Please design the sliding inner member of a hand-cranked jack, 1,000 a year. It stands on a steel plate, which is the height datum, and is welded there. The outer member is a square tube with a 40.6 mm opening. Its mouth is 10 mm above the datum when closed and 260 mm when fully raised. The two must not turn against each other.

Inside run a screw and a thrust bearing 28 mm across. A round nut is held by four M8 set screws, one from each side, 317 mm above the datum. The jack's roof closes down to 359 mm.

It carries 3.4 kN downward. A sideways force of up to 3.5 kN, from any direction, also acts on the assembly 311 mm below the datum, and the outer member resists it. Expect rain and road salt.

Bending governs, and it is worst at the outer tube's mouth when fully raised: 3,500 N × (0.311 + 0.260) m = 2.0 kN m.

The opening allows 40 mm outside, and the 28 mm bearing has to pass inside. A square tube of 40 × 5 mm, with a 30 mm bore, uses nearly all the room and can't turn. With its rounded corners the section modulus is about 6,760 mm³ across the flats, so the stress is 296 MPa. Across the corners it is only about 5,240 mm³, and the stress is 381 MPa. Structural steel S355 would yield. Quenched and tempered 42CrMo4, with a yield of at least 650 MPa, keeps a margin of 1.7. The cost is a preheated weld at the foot.

The tube is sawn to 357 mm, 2 mm short of the closed roof. Fully raised, 97 mm remain inside the outer tube. The four M8 threads go straight through the 5 mm walls, so nothing stands out in the sliding gap. It is zinc-plated after welding, and baked at about 200 °C within four hours of plating, or hydrogen could crack the hard steel at the weld.

The part in CadQuery (millimetres):

```python
"""Inner tube. Z = 0 lies 311 mm below the datum, so the tube's foot is at Z = 311."""

import cadquery as cq

TONGUE_W = 289
TONGUE_T = 8
SHOE_T = 6
SHOE_TOP = TONGUE_W + TONGUE_T + SHOE_T
SOLE_T = 8
INNER_A, INNER_WALL, INNER_TOP = 40, 5, 668
OUTER_TOP = 670
TUBE_R = 6
NUT_L = 36
PLATE_T = 8
THRUST_H = 9
THRUST_WASHER = 2.5
SHOULDER_W = OUTER_TOP - PLATE_T - THRUST_H - THRUST_WASHER
NUT_W = SHOULDER_W - 4.5 - NUT_L


def square_bar(a, r, bottom, top):
    return (
        cq.Workplane("XY", origin=(0, 0, bottom))
        .rect(a, a)
        .extrude(top - bottom)
        .edges("|Z")
        .fillet(r)
    )


NUT_SCREW_W = NUT_W + NUT_L / 2

tube = square_bar(INNER_A, TUBE_R, SHOE_TOP + SOLE_T, INNER_TOP).cut(
    square_bar(INNER_A - 2 * INNER_WALL, TUBE_R - INNER_WALL, SHOE_TOP + SOLE_T, INNER_TOP)
)
for plane in ("XZ", "YZ"):
    screws = cq.Workplane(plane, origin=(0, 0, NUT_SCREW_W)).circle(8 / 2).extrude(INNER_A, both=True)
    tube = tube.cut(screws)

result = tube
```
